This part joins the last gear of a robot wrist to its tool flange, passes on up to 107 Nm, and houses a 72 mm circuit board on three M3 posts on a 40 mm circle; 300 a year. Measured outward from the gear's face, the gear has a 52 mm bore to be sealed and sixteen M3 threads on a 62 mm circle; an 18 mm cable tube, bore 16, is fixed in the part and carries a V-ring seal, 4.5 mm wide, whose lip runs 6 mm inward from the gear's face; twelve case screws with 5.5 mm heads on an 84 mm circle must stay reachable; the fixed housing round the gear, of 90 mm bore, ends level with the gear's face and must not be touched; and the tool flange, 98 mm across with a 76 mm pilot and six M4 screws on an 87 mm circle, seats at 36 mm. A translucent ring of 98 mm bore lies from 12 to 21 mm, lit by six lamps inside, and a socket with an M8x1 barrel screws in sideways at 28.5 mm.

Everything centres on one axis, so it is turned from 6061, then drilled, tapped and polished, as it stays visible.

The shape is a cup. A 9 mm web bolts to the gear. Each of its sixteen screws carries 107 / (16 x 0.031) = 216 N at the peak, which friction can hold. A pilot with an O-ring groove enters the gear's bore by 5 mm and seals it. The cable tube sits in the middle, behind a mouth rounded by 2.5 mm for the wires.

Beyond the web the cup is 76 mm wide and 27 mm deep, which takes the board and centres the tool flange. Its wall is about 11 mm thick, enough for the M4 threads and for twelve 6 mm holes along it, through which the case screws are reached.

Outside, a step at 12 mm stops the light ring. Six 5 mm holes let the lamps shine into it, and one tapped M8x1 takes the socket.

CAD program (build123d, mm):

```python
"""Tool body. The output flange of the wrist's last gear, deepened into a cup for the tool board.
z = 0 is the gear's face, and z runs into the gear, so the cup lies at negative z."""

from math import cos, radians, sin, tan
from types import SimpleNamespace
from build123d import *

SEAM = 1
SLIP = 0.08
LEAD_IN = 0.5
FIT = 0.03
COLLAR_FIT = 0.02
GEAR_SCREWS, RADIAL_SCREWS, FLANGE_WEB, PILOT, TUBE_STOP, MOUTH_R = 16, 8, 9, 5, 3, 2.5
COLLAR_FLOOR = 10
GROOVE_DEPTH = 1.2
GROOVE_WIDTH = 2
GROOVE_Z = 1.5
BEARING_W = 7
SEAT_PLATE = 5
LIP = 3
SHAFT_STUB = 5.5
HEAD_POST, BOARD_POST, BRIDGE_POST, POST_STUD, PCB = 15, 8, 18, 6, 1.6
POST_ANGLES = (60, 180, 300)
BRAKE_LEAD_ANGLE = 266
ENCODER_LEAD_ANGLE = 243
BRIDGE_T = 3
GUARD_GRIP = 3
PIPE_WALL = 0.5
PIPE_STOP = 2
AIR_NECK_WALL = 3
AIR_ROOF = 1.5
PUSH_IN = {8: (12, 10, 15.5, 3), 10: (15, 12, 19, 3.5)}  # push-in cartridge by hose: its seat's bore and depth, depth of the hose's stop, height of its release ring
PAD_GAP = 1
BAND_T = 0.5


def joint_size(**sizes):
    """One size of joint. z runs along its axis, from the output face into the housing; the side branch points along +x."""
    j = SimpleNamespace(**sizes)
    j.collar = j.band - SEAM
    j.band_r = j.branch_r - BAND_T
    j.wave_z = PILOT + 1
    j.shaft_z = j.wave_z + j.counterface
    j.bearing_z = j.gear_l + SEAT_PLATE - BEARING_W
    j.seal_z = j.bearing_z - LIP - j.seal_w
    j.ledge_z = j.gear_l + j.case_flange
    j.floor_z = j.ledge_z + j.ledge
    j.stator_z = j.gear_l + SEAT_PLATE + 2
    j.stack_z = j.stator_z + j.end_turn
    j.lead_z = j.stack_z + j.stack + j.end_turn
    j.wall_z = j.lead_z + 2
    j.back_z = j.wall_z + BEARING_W + LIP
    j.brake_top = j.back_z + j.brake_h
    j.shaft_end = j.brake_top + SHAFT_STUB
    j.head_z = j.brake_top + HEAD_POST
    j.board_z = j.head_z + PCB + BOARD_POST
    j.tube_end = j.board_z + PCB + 1 + GUARD_GRIP
    j.bridge_z = j.board_z + PCB + BRIDGE_POST
    j.air_z = j.bridge_z + BRIDGE_T
    j.case_d = j.stator_d + 2 * j.case_wall
    j.seat_d = j.stator_d + 3
    j.spigot_d = j.spline_d + 4
    j.pilot_r = (j.flange_d - COLLAR_FIT) / 2
    j.throat_d = j.flange_d - 2 * COLLAR_FLOOR
    j.sink_h = j.board_z - PAD_GAP - j.back_z
    j.case_thread = j.case_screw[1] - (j.ledge_z - j.ring_z) + 2
    j.radial_thread = j.radial_screw[1] - (j.band_r - 1 - j.flange_d / 2) + 0.5 * j.radial_screw[0]
    return j


def air_head(name, pipe, hose, ear_pcd, ear_angles, port_z=0, height=0, dip=0, stop=PIPE_STOP):
    """One kind of head. It stands on z = 0, and the pipe comes from below and ends short of stop.
    An elbow's hose leaves the axis at port_z, along +x and dip degrees downward; a coupling's leaves along +z."""
    h = SimpleNamespace(name=name, pipe=pipe, hose=hose, ear_pcd=ear_pcd, ear_angles=ear_angles, port_z=port_z, angled=port_z > 0, dip=dip, stop=stop)
    h.seat_d, h.seat_l, h.hose_l, h.ring_l = PUSH_IN[hose]
    h.width, h.neck_d, h.way_d = 2 * hose, pipe + 2 * AIR_NECK_WALL, pipe - 2 * PIPE_WALL
    setback = round(hose / 2 * tan(radians(dip)))  # keeps a raked hose's end out of the pipe's air way
    h.reach = h.hose_l + (pipe / 2 - 1 + setback if h.angled else stop + 2)
    h.height = height or h.reach
    h.way_l, h.way_top = h.reach - setback / 2, min(port_z + pipe / 2, h.height - AIR_ROOF)
    h.port = Pos(0, 0, port_z) * Rot(Y=90 + dip if h.angled else 0) * Pos(0, 0, h.reach)
    return h


RAKED_ELBOW = air_head("Raked air elbow", 6, 8, 26, (60, 300), port_z=15.7, height=19, dip=27)
SMALL = dict(kit="Small", tube_d=18, tube_bore=16, tube_bearing=(24, 4), shaft_bore=20, hub_d=24, journal=25, bearing_d=37, seal_w=5, v_ring=(3, 4.5), counterface=1,
             brake_d=58, brake_h=13, head_d=58, brake_screw=(3, 20), post_pcd=51, inner_ring_d=32, outer_ring_d=42, air=RAKED_ELBOW,
             board_d=74, board_flat=31, lead_w=6, lead_r=26, bridge_x=21, tab=(13, 180), tie_lean=22, motor_pins="UVW",
             plugs={"branch": (19, 262), "tube": (27, 211), "motor": (24.5, 140), "brake": (32, BRAKE_LEAD_ANGLE), "encoder": (32, ENCODER_LEAD_ANGLE),
                    "branch signals": (32.5, 72), "tube signals": (32.5, 164)})
WRIST = joint_size(name="Wrist", barrel_r=52, branch_r=49, mouth=60, neck=84, blend=6, band=18, wall=5,
                   cap_r=49.5, cap_bore=90, rim=50, slant=15, crown=102, rim_top=74, cap_corner=24, cap_dome=150,
                   gear_d=90, gear_l=28, ring_z=9, spline_d=70, spline_bore=52, wave_w=10, ratio=100,
                   case_pcd=84, case_screws=12, case_screw=(3, 35), case_flange=8, case_wall=3, ledge=14, ledge_bore=77, pin=3, assembly_screw=3,
                   flange_d=76, flange_pcd=62, flange_pocket=38, flange_screw=(3, 20), radial_screw=(5, 20),
                   stator_d=60, stator_bore=38, stack=22, end_turn=5, **SMALL)
TOOL_D = 98
TOOL_BODY = 36
TOOL_ROOM = 76
TOOL_PCD = 87
TOOL_SCREWS = 6
LIGHT_Z = -12
LIGHT_W = 9
LIGHT_PLAY = 0.3
TOOL_POST_PCD = 40
TOOL_ACCESS = 6
TOOL_SOCKET_Z = -28.5
PITCH = {3: 0.5, 4: 0.7, 5: 0.8, 6: 1, 8: 1.25, 10: 1.5, 12: 1.75}
CLEAR = {3: 3.4, 4: 4.5, 5: 5.5, 6: 6.6, 8: 9, 10: 11, 12: 13.5}
CUT = Mode.SUBTRACT


def circle(d, count, z=0, half_step=False):
    """Places on a bolt circle; count is a number or the angles."""
    angles = count if isinstance(count, tuple) else [(k + half_step / 2) * 360 / count for k in range(count)]
    return [Pos(d / 2 * cos(radians(a)), d / 2 * sin(radians(a)), z) for a in angles]


def outward(r, angle, z):
    """A place on a cylinder, with its z pointing away from the axis."""
    return Rot(Z=angle) * Pos(r, 0, z) * Rot(Y=90)


def spokes(r, z, count=RADIAL_SCREWS):
    return [outward(r, (k + 0.5) * 360 / count, z) for k in range(count)]


def flipped(places):
    return [p * Rot(X=180) for p in places]


def gear_circle(j, z=0):
    return circle(j.flange_pcd, GEAR_SCREWS, z, True)


TOOL_SOCKET = outward((TOOL_D - LIGHT_PLAY) / 2, 90, TOOL_SOCKET_Z)


def half_section(points, edge=LEAD_IN):
    """The sketch of a turned piece, from (radius, z) or (radius, z, corner radius); square outer corners get a lead-in chamfer."""
    spots = [Vector(p[0], p[1]) for p in points]
    sense = sum(a.cross(b).Z for a, b in zip(spots, spots[1:] + spots[:1]))
    outline = []
    for given, before, here, after in zip(points, spots[-1:] + spots, spots, spots[1:] + spots[:1]):
        come, go = here - before, after - here
        if edge and len(given) == 2 and here.X > 0 and come.cross(go).Z * sense > 0 and abs(come.dot(go)) < 1e-6:
            size = min(edge, 0.3 * come.length, 0.3 * go.length)
            outline += [here - come.normalized() * size, here + go.normalized() * size]
        else:
            outline.append(here)
    with BuildSketch(Plane.XZ) as sketch:
        Polygon(*(outline if sense > 0 else outline[::-1]), align=None)
        for r, z, radius in (p for p in points if len(p) == 3):
            fillet(sketch.vertices().sort_by_distance((r, z, 0))[0], radius)
    return sketch.sketch


def turn(points, edge=LEAD_IN, mode=Mode.ADD, at=Location()):
    revolve(at * half_section(points, edge), Axis.Z.located(at), mode=mode)


def rod(d, z0, z1, places=(Location(),), mode=Mode.ADD):
    with Locations(*[p * Pos(0, 0, (z0 + z1) / 2) for p in places]):
        Cylinder(d / 2, abs(z1 - z0), mode=mode)


def holes(d, depth, places=(Location(),)):
    """Plain holes that go in against each place's z."""
    rod(d, -depth, 0, places, CUT)


def drilled_depth(d, depth):
    """How deep the tap drill goes for a blind thread."""
    return depth + 2 * PITCH[d]


def tapped(d, depth, places):
    """Blind threads at their major diameter, with the tap drill's run-out below."""
    holes(d, depth, places)
    holes(d - PITCH[d], drilled_depth(d, depth), places)


def gear_pilot(j):
    """The side of an output flange that enters the circular spline: pilot, the seats of V-ring and cable tube, and a round mouth for the wires."""
    r, tube, bore = (j.spline_bore - SLIP) / 2, (j.tube_d + FIT) / 2, j.tube_bore / 2
    floor, stop = j.wave_z - j.v_ring[1], TUBE_STOP - FLANGE_WEB
    return [(r, 0), (r, PILOT), (bore + 8, PILOT), (bore + 8, floor), (tube, floor), (tube, stop), (bore, stop, 0.3), (bore, -FLANGE_WEB, MOUTH_R)]


def o_ring_groove(j):
    r = j.spline_bore / 2
    turn([(r - GROOVE_DEPTH, GROOVE_Z), (r, GROOVE_Z), (r, GROOVE_Z + GROOVE_WIDTH), (r - GROOVE_DEPTH, GROOVE_Z + GROOVE_WIDTH)], 0, CUT)


j, r = WRIST, (TOOL_D - LIGHT_PLAY) / 2
with BuildPart() as body:
    turn([(TOOL_ROOM / 2, -FLANGE_WEB), (TOOL_ROOM / 2, -TOOL_BODY), (r, -TOOL_BODY), (r, LIGHT_Z), (r + 1, LIGHT_Z), (r + 1, -SEAM),
          (j.flange_d / 2, -SEAM), (j.flange_d / 2, 0), *gear_pilot(j)])
    o_ring_groove(j)
    holes(CLEAR[3], FLANGE_WEB, gear_circle(j))
    holes(TOOL_ACCESS, TOOL_BODY, circle(j.case_pcd, j.case_screws, 0, True))
    holes(8, r - TOOL_ROOM / 2 + 1, [TOOL_SOCKET])
    tapped(3, POST_STUD + 1, flipped(circle(TOOL_POST_PCD, POST_ANGLES, -FLANGE_WEB)))
    tapped(4, 11, flipped(circle(TOOL_PCD, TOOL_SCREWS, -TOOL_BODY)))
    holes(5, r - TOOL_ROOM / 2 + 1, spokes(r, LIGHT_Z - LIGHT_W / 2, TOOL_SCREWS))  # lets each lamp shine into the ring

result = body.part
```
